- Job: closes one side of a quadcopter's hub against grass and loose leads, while air still reaches the electronics.
- Stands between two level plates, 32 mm apart face to face. The lower is 3 mm thick, the upper 1.5 mm.
- Both plates have two slots for it, 10.2 x 1.8 mm with round ends, centred 33 mm either side of the wall's middle.
- The upper plate is taken off and put back by hand; the wall must stay standing and must not rattle.
- Cable ties 2.5 mm wide may pass under its foot, through slots 3 mm wide in the lower plate, 10 mm either side of the middle.
- The near sides of the arm tubes cross the wall's line 58 mm either side of the middle.
- The arms' clamps carry the flight loads.
- 1,000 a year, for outdoor use.

With no flight load to carry, a 1.5 mm phenolic laminate sheet is enough, and it fits the 1.8 mm slots with 0.15 mm each side for epoxy. It is routed flat.

The wall is bonded to the lower plate along its foot and in the two lower slots, which stops any rattle. The upper tabs stay dry. The body is 31.8 mm high, 0.2 mm less than the gap, so the upper plate seats on its own supports and not on the wall.

The tabs are 9 mm wide and end flush with both plates. Their 0.4 mm chamfers guide the upper plate on. A round cutter cannot leave a sharp corner at a tab's root, so 1.6 mm reliefs there let the straight edge sit down.

At 96 mm long, the wall ends 10 mm short of each arm tube. Five upright slots, 17 x 3 mm, give about 245 mm² for air. Two half-round notches in the foot give the ties more room above their slots.

The model, in build123d:

```python
"""Side wall."""

from build123d import *

LEAD_IN = 0.4
HUB_GAP = 32
SHEET, BOTTOM_SHEET = 1.5, 3
TIE_SLOT = (7, 3)
TIE_PITCH = 20
WALL_LENGTH = 96
WALL_SHORT = 0.2
WALL_SLOTS, WALL_SLOT, WALL_SLOT_PITCH = 5, (17, 3), 18.5
TAB_WIDTH, TAB_PITCH = 9, 66
TAB_RELIEF_D = 1.6

height = HUB_GAP - WALL_SHORT
with BuildPart() as wall:
    with BuildSketch() as plan:
        with Locations((0, -height / 2 - BOTTOM_SHEET)), GridLocations(TAB_PITCH, 0, 2, 1):  # tabs, flush with both plates
            Rectangle(TAB_WIDTH, BOTTOM_SHEET + HUB_GAP + SHEET, align=(Align.CENTER, Align.MIN))
        chamfer(plan.vertices(), LEAD_IN)
        Rectangle(WALL_LENGTH, height)
        with GridLocations(TAB_PITCH, 0, 2, 1), GridLocations(TAB_WIDTH + TAB_RELIEF_D, height, 2, 2):  # cutter reliefs at the tabs' roots
            Circle(TAB_RELIEF_D / 2, mode=Mode.SUBTRACT)
        with GridLocations(WALL_SLOT_PITCH, 0, WALL_SLOTS, 1):
            SlotOverall(*WALL_SLOT, rotation=90, mode=Mode.SUBTRACT)
        with Locations((0, -height / 2)), GridLocations(TIE_PITCH, 0, 2, 1):  # notches for cable ties
            Circle(TIE_SLOT[1] / 2, mode=Mode.SUBTRACT)
    extrude(amount=SHEET)

result = wall.part
```
